Operators watch the robot and the cassettes of a wafer grinder through its front door. Please design the pane.

The door is a tray of 1.9 mm sheet, 1144 × 605 mm, with 20 mm flanges pointing into the machine. In its middle is an opening of 1010 × 410 mm with 12 mm corner radii. The pane goes on the inner face, where 18 mm of depth is free inside the flanges. The outer face should stay free of screws and frames, so that it wipes clean.

The door rises 570 mm to open, at up to 250 mm/s, lifted by two small air cylinders, and sinks shut by its own weight several times a shift. Keep the pane light, and it must not splinter over wafers if it is struck.

Air on both sides is clean and at 20 to 25 °C; the wet grinding chamber is closed off further back. Quantity: 40 a year.

Polycarbonate suits a moving door over open cassettes: it does not splinter, and at 4 mm thick the pane weighs 1.04 × 0.44 × 0.004 × 1200 = 2.2 kg. Glass of that size would weigh about 4.6 kg, all of which the door's cylinders would have to lift. The sheet is smoked.

The pane is routed to 1040 × 440 mm, so it laps the door by 15 mm all round. That lap is the seat for acrylic foam tape on the door's inner face, and it needs no holes, which in polycarbonate could start cracks. Its area is 1040 × 440 − 1010 × 410 = 43 500 mm², so the pane's 22 N load the tape with only 0.5 kPa.

At 4 mm it stays well inside the 18 mm of free depth. The corners have 10 mm radii. With a plain flat outline, one pass on the vacuum table finishes it.

CAD program (FreeCAD, mm):

```python
"""Front window."""

import FreeCAD as App
import Part
from FreeCAD import Vector

SHEET = 1.9
FRONT_WINDOW = (1010, 410, 12)
PANE, PANE_LAP = 4, 15


def make_pane(w, h):
    width, height = w + 2 * PANE_LAP, h + 2 * PANE_LAP
    pane = Part.makeBox(width, PANE, height, Vector(-width / 2, SHEET, -height / 2))
    corners = [e for e in pane.Edges if abs(e.BoundBox.YLength - PANE) < 0.01]
    return pane.makeFillet(10, corners)


result = make_pane(*FRONT_WINDOW[:2])
Part.show(result)
```
